Between a soap pump and the bottle neck that it sits on, this part keeps soap from creeping out. The neck's top face, the datum, is a ring from 18.4 to 21.6 mm diameter. The pump's flange, 22 mm across, comes to rest 1 mm above it when the screw collar is tight. Under the flange the pump's barrel is 15.5 mm across, and the part must stay on it when the pump is taken off. The collar leaves 23.8 mm of room around it. It meets water-based soap at room temperature and is squeezed again at each refitting. 300,000 are made a year.

The two hard faces are moulded and not quite flat, so the seal must give easily under a hand-tightened collar. I use closed-cell polyethylene foam, which soap does not soak into.

The sheet is 1.5 mm thick and the gap 1 mm, so the foam is squeezed by a third. The outside diameter of 21.8 mm covers the whole neck face and stays 1 mm a side clear of the collar. The hole is 15 mm, 0.5 mm smaller than the barrel, so the ring grips it and comes away with the pump.

That leaves a web 3.4 mm wide, stiff enough to handle and push on. A steel-rule die cuts hole and outline in one stroke.

CAD program (OpenSCAD, mm):

```openscad
// Gasket.

$fn = 96;

GASKET_D = 21.8;
GASKET_BORE = 15;
GASKET_SHEET = 1.5;

linear_extrude(GASKET_SHEET)
    difference() {
        circle(d = GASKET_D);
        circle(d = GASKET_BORE);
    }
```
